This plate closes a mechanical hand and anchors its finger locks. Millimetres from the 6 knuckle tube's centre: x to index, y to back, z up; wrist rim at z -150.

Finger hubs, 14.4 wide and sweeping radius 9.9, sit at x ±9.35 and ±28.05. Under each, a 7-wide pawl with a 13-wide nose turns on a shared 3x75 rod at y 5, z -25.5. Each thrusts 208 N wristward; its hub lifts the tube equally. Opened fingers, 14.2 thick about a line 1 behind the hub's centre, stop 9° behind upright with 174 N at z 9. Two 8x8 spring roots, 4 thick, are held by 2.2x9.5 screws for plastics to seats at (±18.7, -0.6, -14.5), leaning 15°. An 18-wide trigger turns on a 3x65 pin at y 5.7, z -69.5.

The palm shell is 75.6 wide inside at the knuckles, with ledges at y -8 from z -32.5 down to z -95, sloping from there to y -3 at the wrist rim; M3 studs enter at y 3.8, z -146.5. Cover a loose pin's end at (2.2, -7.8, -20.5). Twenty yearly.

The rod is pushed down and the tube up by the same 208 N per finger, so the shortest path between them decides the inside. Lugs 11.1 mm wide fill the space between the pawls and run on as ribs to 3.8 mm dividers and two ears round the tube. The dividers also cut the tube's span to 14.9 mm.

It is printed in PLA, standing on the wrist rim, which keeps supports off the outside but puts this pull across the layers. The lugs therefore stand 4.4 mm from the rod's axis, which leaves a 2.85 mm wall. That remains the weak spot and needs a load test.

A finger's 174 N would break the plate's 2 mm edge, so a rib inside it carries a saddle for each root, with gussets to the dividers. Flanges reach down to the ledges. The springs' slanted seats lie open for a screwdriver, the middle web covers the loose pin, and brass inserts take the studs.

The part in FreeCAD (millimetres):

```python
"""Back plate. Here z runs from the wrist rim, so the knuckle tube's centre lies at z 150."""

import FreeCAD as App
import Part
from FreeCAD import Vector
from math import atan, cos, degrees, radians, sin, sqrt, tan

LENGTH, CREASE_Z, SEAM_Y, HALF_WIDTH = 161, 117.5, 7.8, 40
WALL = 2.2
LAP_GAP = 0.2
LEAD_IN = 0.4
SMALL_LEAD_IN = 0.3
SKIN = [
    (0, 39, 38, 33, 32, 32, 33, 28),
    (18.5, 38, 37.1, 31, 29.2, 28.5, 31.2, 23.5),
    (37, 37, 36, 28.8, 26.4, 25, 29.2, 19),
    (55.5, 36.1, 34.6, 26.4, 23.5, 21.6, 27, 14.6),
    (74, 35.6, 32.6, 23.5, 20.5, 18.6, 24, 10.4),
    (85, 36, 30.2, 20.2, 18, 17.2, 19.8, 8.4),
    (96, 37.1, 26.4, 15.3, 14, 16.1, 14.4, 6.7),
    (107, 38.5, 21.9, 9.7, 9.2, 15.1, 8.8, 5),
    (CREASE_Z, HALF_WIDTH, 17.3, 4, 4, 14.2, 3.4, 3.4),
    (LENGTH, HALF_WIDTH, 16.4, 3.5, 3.5, 12.3, 3, 3),
]
WALLS = [(0, 3, 3, 3, 3), (74, 3, 3, 3, 3), (96, WALL, 3, 3, 3), (CREASE_Z, WALL, 3, 3, 3), (LENGTH, WALL, 2.8, 2, 2)]
OUTSIDE, MID_WALL, INSIDE = 0, 0.5, 1  # shares of a wall
EAR_Y, EAR_R = -12.5, 13
LAP_Y, LAP_Z, CUFF_LAP_Y = -8, 55, -3  # the back plate's flanges reach so far into the palm shell, and carry the fingers' moment
POST_X, POST_Z, POST_D, POST_Y = 24, 58, 5.5, 8
TUBE_SLIP_D = 6.1
KNUCKLE_Z = 150
PIN_D = 3
PIN_SEAT_D = 3.1
SCREW_L = 9.5
SCREW_PILOT_D = 1.75
SCREW_SPARE = 0.6
PEG_Y = 3.8
PEG_Z = 3.5
INSERT_D = 4
PAD_H = 1.6
PAD_W = 9
PAD_RUN = 4
SIDE_PLAY = 0.25
PITCH = 18.7
FINGERS = {
    "index": (1.5 * PITCH, (32.5, 24, 24.5), 1),
    "middle": (0.5 * PITCH, (36, 24, 23), 2),
    "ring": (-0.5 * PITCH, (33.5, 24, 23), 3),
    "little": (-1.5 * PITCH, (28, 24, 23), 5),
}
FINGER_RADII = (7.1, 7, 6.5, 5.9)
FINGER_SET_BACK = 1
FINGER_OPEN = -9
HUB_W = 14.4
TOOTH_PITCH = 14.5
TOOTH_AT = -47
TOOTH_R = 9.9
TOOTH_W = 13
TOOTH_DEPTH = 1.35
DIVIDER_R, HUB_ROOM = 7.2, 0.4
STOP_Y, STOP_Z, STOP_LIP, STOP_RUN, SADDLE_R, SADDLE_GAP = 6.8, 159, 1, 6, 7.3, 0.1
PAWL_Y = 5
PAWL_Z = 124.5
PAWL_W = 7
PAWL_BACK = 4
PAWL_BELLY = 4.4
NOSE_W = 13
NOSE_L = 2
NOSE_GAP = 0.04
RELIEF_Y, RELIEF_Z0, RELIEF_Z1 = 11.5, 136, 145  # room in the back plate for the lifted noses
HEEL_GAP = 0.15
LUG_T, LUG_R, LUG_PLAY, GUSSET_SLOPE = 3, 3.1, 0.3, 55
PAWL_LUG_R = PAWL_BELLY  # the pawls' thrust pulls on their lugs across the layers, so these stand as deep as the pawls
SPINE_Y, SPINE_FOOT_Y = -6.8, -8.6  # the middle web stands so deep at the divider and at its foot, where it keeps the loose pin in
FORK_T = 1.9
FORK_ROOT_W = 8
FORK_ROOT_L = 8
FORK_ROOT_T = 4
FORK_RAMP_L = 3.5
FORK_Z, FORK_LEAN, FORK_GAP = 134.5, 15, 0.3  # each fork is screwed to a slanted seat, and passes so far over the pawls
POCKET_PLAY = 0.2
LEVER_Y = 5.7
LEVER_Z = 80.5
LEVER_HUB_W = 18
THUMB_PAWL_Z = 129.5


def polar(r, angle):
    return Vector(r * cos(radians(angle)), r * sin(radians(angle)), 0)


def between(rows, at):
    """The row of a table at a value of its first column."""
    a, b = next((a, b) for a, b in zip(rows, rows[1:]) if at <= b[0] or b is rows[-1])
    return [u + (v - u) * (at - a[0]) / (b[0] - a[0]) for u, v in zip(a, b)]


def locking_face(r, at, gap, depth, pivot):
    """The bottom of the gap between two tooth tips, where a pawl's nose sits; the locking face lies square to the thrust toward the pawl's pivot."""
    tip = max(polar(r, at - gap / 2), polar(r, at + gap / 2), key=lambda v: v.x)
    slope = degrees(atan((tip.x - depth / 2 - pivot[0]) / (pivot[1] - tip.y)))
    return tip - polar(depth, slope)


FINGER_X = [row[0] for row in FINGERS.values()]
FINGER_NOSE = locking_face(TOOTH_R, TOOTH_AT, TOOTH_PITCH, TOOTH_DEPTH, (PAWL_Y, PAWL_Z - KNUCKLE_Z))
NOSE_Z = KNUCKLE_Z + FINGER_NOSE.y - NOSE_GAP
NECK_Z = NOSE_Z - NOSE_L - (NOSE_W - PAWL_W) / 2
DIVIDER_T = PITCH - HUB_W - 2 * SIDE_PLAY
PLATE_Y = PAWL_Y + PAWL_BACK + HEEL_GAP
FORK_Y = PAWL_Y - (FORK_T + FORK_GAP + PAWL_BELLY) / cos(radians(FORK_LEAN)) - (FORK_Z - PAWL_Z) * tan(radians(FORK_LEAN))
FORK_PLACES = [App.Placement(Vector(x, FORK_Y, FORK_Z), App.Rotation(Vector(1, 0, 0), FORK_LEAN)) for x in (PITCH, -PITCH)]
FORK_PILOT_L = SCREW_L - FORK_ROOT_T + SCREW_SPARE
BACK_HALF = HALF_WIDTH - WALL - LAP_GAP
EAR_Z, EAR_X = KNUCKLE_Z - DIVIDER_R, max(FINGER_X) + HUB_W / 2 + SIDE_PLAY
LAP_EDGE = [(CUFF_LAP_Y, 0), (LAP_Y, LAP_Z), (LAP_Y, CREASE_Z)]


def polygon_face(points):
    return Part.Face(Part.makePolygon(points + points[:1]))


def prism_x(x, width, points):
    """A prism along x, centred on x, over a profile of (y, z) points."""
    return polygon_face([Vector(x - width / 2, y, z) for y, z in points]).extrude(Vector(width, 0, 0))


def prism_y(y0, y1, points):
    """A prism along y over a profile of (x, z) points."""
    return polygon_face([Vector(x, y0, z) for x, z in points]).extrude(Vector(0, y1 - y0, 0))


def u_section(z, half, crown_y, across, deep, open_y):
    """A U of two sides, two elliptical corners and a crown, closed by a line at open_y."""
    side_y = crown_y - deep if crown_y > open_y else crown_y + deep
    crown_x = half - across

    def corner(*poles):
        curve = Part.BezierCurve()
        curve.setPoles([Vector(x, y, z) for x, y in poles])
        curve.setWeight(2, sqrt(0.5))
        return curve.toShape()

    sides = Part.makePolygon([Vector(x, y, z) for x, y in ((-half, side_y), (-half, open_y), (half, open_y), (half, side_y))])
    return Part.Wire(sides.Edges + [
        corner((half, side_y), (half, crown_y), (crown_x, crown_y)),
        Part.LineSegment(Vector(crown_x, crown_y, z), Vector(-crown_x, crown_y, z)).toShape(),
        corner((-crown_x, crown_y), (-half, crown_y), (-half, side_y)),
    ])


def hand_loft(sections):
    """Flows from the cuff to the crease, and runs straight on to the knuckles."""
    flowing = Part.makeLoft(sections[:-1], True, False, False, 8)
    straight = Part.makeLoft(sections[-2:], True, True)
    return flowing.fuse(straight).removeSplitter()


def back_body(share):
    sections = []
    for z, half, _, _, _, back, across, deep in SKIN:
        _, lap, _, *walls = between(WALLS, z)
        side, crown = [share * wall for wall in walls]
        sections.append(u_section(z, half - lap - LAP_GAP - side, back - crown, across - side, deep - crown, EAR_Y - WALL - side))
    return hand_loft(sections)


def lug(x0, thick, y, z, r, root_y, gusset=0):
    """A round-ended lug about (y, z) that reaches to root_y, with a gusset of that slope toward the cuff."""
    way = 1 if root_y > y else -1
    toe = Vector(x0, y - way * r * sin(radians(gusset)), z - r * cos(radians(gusset)))
    top = Vector(x0, y, z + r)
    sides = Part.makePolygon([
        top,
        Vector(x0, root_y, z + r),
        Vector(x0, root_y, toe.z - abs(root_y - toe.y) * tan(radians(gusset))),
        toe,
    ])
    end = Part.Arc(toe, Vector(x0, y - way * r, z), top).toShape()
    one = Part.Face(Part.Wire(sides.Edges + [end])).extrude(Vector(thick, 0, 0))
    return one.makeChamfer(SMALL_LEAD_IN, [e for e in one.Edges if isinstance(e.Curve, Part.Circle)])


def fork_lugs(x, width, y, z, root_y, gusset=0):
    """The two lugs that carry a pin on either side of a pawl or lever."""
    inner = width / 2 + LUG_PLAY
    return [lug(x0, LUG_T, y, z, LUG_R, root_y, gusset) for x0 in (x + inner, x - inner - LUG_T)]


def turned_bore(y, z, wall):
    """A hole along x whose wall runs through these x and radii."""
    profile = [(wall[-1][0], 0), *wall[::-1], (wall[0][0], 0)]
    face = polygon_face([Vector(x, y + r, z) for x, r in profile])
    return face.revolve(Vector(0, y, z), Vector(1, 0, 0), 360)


def bore_x(y, z, d, x0, x1, lead=0):
    """A hole along x, with a lead-in at both mouths."""
    r = d / 2
    return turned_bore(y, z, [(x0, r + lead), (x0 + lead, r), (x1 - lead, r), (x1, r + lead)] if lead else [(x0, r), (x1, r)])


def pin_bore(x, width, y, z, d):
    """The seats in a pair of lugs."""
    reach = width / 2 + LUG_PLAY + LUG_T
    return bore_x(y, z, d, x - reach, x + reach, SMALL_LEAD_IN)


def back_half(z):
    """Half the back plate's width over its flanges."""
    return between(SKIN, z)[1] - between(WALLS, z)[1] - LAP_GAP


def hub_room(x):
    """What a finger's hub and teeth sweep, with room to spare."""
    half, crest, r = HUB_W / 2 + SIDE_PLAY, TOOTH_W / 2 + LUG_PLAY, TOOTH_R + HUB_ROOM
    side_r = r - half + crest
    return turned_bore(0, KNUCKLE_Z, [(x - half, side_r), (x - crest, r), (x + crest, r), (x + half, side_r)])


def open_stop(root):
    """The rib that ends the fingers' opening: its underside slopes clear of the teeth, each root lies in a saddle, and a gusset ties it to each divider."""
    lip, top = STOP_Z - STOP_LIP, KNUCKLE_Z + DIVIDER_R
    saddle_y = FINGER_SET_BACK + FINGER_RADII[0] + SADDLE_GAP - SADDLE_R
    rib = prism_x(0, 2 * HALF_WIDTH, [(STOP_Y, STOP_Z), (STOP_Y, lip), (root, lip - root + STOP_Y), (root, STOP_Z)])
    for x in FINGER_X:
        place = App.Placement(Vector(x, 0, KNUCKLE_Z), App.Rotation(Vector(1, 0, 0), FINGER_OPEN))
        saddle = Part.makeCylinder(SADDLE_R, 4 * TOOTH_R, Vector(0, saddle_y, -2 * TOOTH_R))
        rib = rib.cut(saddle.transformed(place.toMatrix()))
    gusset = [(STOP_Y - STOP_RUN, top), (root, top), (root, STOP_Z), (STOP_Y, STOP_Z)]
    return rib.multiFuse([prism_x(k * PITCH, DIVIDER_T, gusset) for k in (-1, 0, 1)]).removeSplitter()


def back_fittings():
    """All that stands on the inside of the back plate, drawn through its wall."""
    root, bar = SKIN[3][5], PITCH - PAWL_W - 2 * LUG_PLAY
    parts = []
    # The lugs between and beside the pawls run on as ribs, which lead the pawls' thrust back to the dividers and ears
    for x in [k * PITCH for k in range(-2, 3)]:
        parts.append(lug(x - bar / 2, bar, PAWL_Y, PAWL_Z, PAWL_LUG_R, root, GUSSET_SLOPE))
        parts.append(Part.makeBox(bar, root, KNUCKLE_Z - PAWL_Z, Vector(x - bar / 2, PAWL_Y - PAWL_LUG_R + SMALL_LEAD_IN, PAWL_Z)))
    # Blocks for the forked springs
    block = [(FORK_Y + 2, NOSE_Z - NOSE_L), (FORK_Y + 2, FORK_Z), (PAWL_Y, FORK_Z - FORK_ROOT_L), (PAWL_Y, NOSE_Z - NOSE_L)]
    parts += [prism_x(x, bar, block) for x in (-PITCH, PITCH)]
    fittings = parts[0].multiFuse(parts[1:]).removeSplitter()
    for x in FINGER_X:
        fittings = fittings.cut(hub_room(x))
    neck, half = PAWL_W / 2 + LUG_PLAY, NOSE_W / 2 + 2 * LUG_PLAY
    low = NECK_Z - 2 * HUB_ROOM
    room = [(neck, low), (half, low + half - neck), (half, LENGTH), (-half, LENGTH), (-half, low + half - neck), (-neck, low)]
    for x in FINGER_X:
        fittings = fittings.cut(prism_y(-root, root, [(x + u, z) for u, z in room]))
    fittings = fittings.removeSplitter()
    # Dividers between the hubs, with webs that run out into the blocks and the middle rib
    parts = [lug(k * PITCH - DIVIDER_T / 2, DIVIDER_T, 0, KNUCKLE_Z, DIVIDER_R, root) for k in (-1, 0, 1)]
    shoulder = polar(DIVIDER_R - SMALL_LEAD_IN, 215) + Vector(0, KNUCKLE_Z, 0)
    low = FORK_Z + FORK_ROOT_L / 2
    web = [(shoulder.x, shoulder.y), (FORK_Y + 2, low), (PAWL_Y, low), (PAWL_Y, shoulder.y)]
    parts += [prism_x(x, DIVIDER_T, web) for x in (-PITCH, PITCH)]
    low, shoulder_z = THUMB_PAWL_Z - PIN_D, KNUCKLE_Z - 1
    parts.append(prism_x(0, DIVIDER_T, [(SPINE_Y, shoulder_z), (SPINE_FOOT_Y, low), (root, low - root + SPINE_FOOT_Y), (root, shoulder_z)]))
    fittings = fittings.multiFuse(parts).removeSplitter()
    fittings = fittings.fuse(open_stop(root)).removeSplitter()
    # The trigger's clevis
    parts = fork_lugs(0, LEVER_HUB_W, LEVER_Y, LEVER_Z, root, 45)
    top = LEVER_Z - LUG_R - 2
    parts.append(prism_x(0, LEVER_HUB_W + 2 * LUG_PLAY, [(PLATE_Y, top), (PLATE_Y, top - 2), (root, top - 2 - root + PLATE_Y), (root, top)]))
    # Two short posts
    for x in (-POST_X, POST_X):
        parts.append(Part.makeCylinder(POST_D / 2, root, Vector(x, POST_Y, POST_Z), Vector(0, 1, 0)))
    # Pads for the studs' inserts, which run out smoothly into the flanges
    flange = back_half(PEG_Z) - WALLS[0][3]
    for side in (1, -1):
        sections = []
        for x, run in ((flange - PAD_H, 0), (flange + PAD_H, 2 * PAD_RUN)):
            y, width = PEG_Y + run / 4, PAD_W + run
            corners = [(y - width / 2, 0), (y + width / 2, 0), (y + width / 2, width), (y - width / 2, width), (y - width / 2, 0)]
            sections.append(Part.makePolygon([Vector(side * x, v, w) for v, w in corners]))
        parts.append(Part.makeLoft(sections, True))
    return fittings.multiFuse(parts).removeSplitter()


def make_back_plate():
    plate = back_body(OUTSIDE).cut(back_body(INSIDE))
    # The flanges lap inside the palm shell, and widen into two ears round the knuckle tube
    plate = plate.cut(prism_x(0, 2 * HALF_WIDTH, [
        *LAP_EDGE, (LAP_Y, EAR_Z + EAR_Y - LAP_Y), (EAR_Y, EAR_Z), (EAR_Y, LENGTH), (2 * EAR_Y, LENGTH), (2 * EAR_Y, 0),
    ]))
    # The ears are rounded about the tube, so that the plate swings open
    corner = Part.makeBox(2 * HALF_WIDTH, 2 * EAR_R, 2 * EAR_R, Vector(-HALF_WIDTH, -2 * EAR_R, KNUCKLE_Z))
    ear = Part.makeCylinder(EAR_R, 2 * HALF_WIDTH, Vector(-HALF_WIDTH, 0, KNUCKLE_Z), Vector(1, 0, 0))
    plate = plate.cut(corner.cut(ear))
    plate = plate.cut(prism_y(2 * EAR_Y, SEAM_Y, [
        (EAR_X, LENGTH), (-EAR_X, LENGTH), (-EAR_X, EAR_Z - 1), (1 - EAR_X, EAR_Z - 4), (EAR_X - 1, EAR_Z - 4), (EAR_X, EAR_Z - 1),
    ]))
    for x in (FINGER_X[0], FINGER_X[-1]):
        plate = plate.cut(hub_room(x))
    for x in FINGER_X:
        plate = plate.cut(Part.makeBox(NOSE_W + 1, RELIEF_Y - PAWL_Y, RELIEF_Z1 - RELIEF_Z0, Vector(x - (NOSE_W + 1) / 2, PAWL_Y, RELIEF_Z0)))
    plate = plate.removeSplitter()
    plate = plate.fuse(back_fittings().common(back_body(MID_WALL / 2))).removeSplitter()
    # Seats and pilot holes for the forked springs; the seat's walls keep the fork straight
    seat_w, seat_l = FORK_ROOT_W + 2 * POCKET_PLAY, FORK_ROOT_L + FORK_RAMP_L
    for place in FORK_PLACES:
        seat = Part.makeBox(seat_w, 2 * FORK_ROOT_T, seat_l, Vector(-seat_w / 2, -FORK_ROOT_T, -seat_l / 2))
        pilot = Part.makeCylinder(SCREW_PILOT_D / 2, FORK_PILOT_L, Vector(0, FORK_ROOT_T, 0), Vector(0, 1, 0))
        for tool in (seat, pilot):
            plate = plate.cut(tool.transformed(place.toMatrix()))
    # Seats of tube, pins and the studs' inserts; the pins' seats run through both flanges, where the palm shell covers them
    gap = PAWL_W / 2 + LUG_PLAY
    reach = back_half(LEVER_Z) + LEAD_IN
    bores = [
        bore_x(0, KNUCKLE_Z, TUBE_SLIP_D, -BACK_HALF, BACK_HALF, LEAD_IN),
        bore_x(PAWL_Y, PAWL_Z, PIN_SEAT_D, -BACK_HALF, BACK_HALF, SMALL_LEAD_IN),
        *[bore_x(PAWL_Y, PAWL_Z, PIN_SEAT_D, a + gap, b - gap, SMALL_LEAD_IN) for a, b in zip(FINGER_X[1:], FINGER_X)],
        bore_x(LEVER_Y, LEVER_Z, PIN_SEAT_D, -reach, reach, SMALL_LEAD_IN + LEAD_IN),
        pin_bore(0, LEVER_HUB_W, LEVER_Y, LEVER_Z, PIN_SEAT_D),
        bore_x(PEG_Y, PEG_Z, INSERT_D, -HALF_WIDTH, HALF_WIDTH),
    ]
    for bore in bores:
        plate = plate.cut(bore)
    return plate.removeSplitter()


result = make_back_plate()
Part.show(result)
```
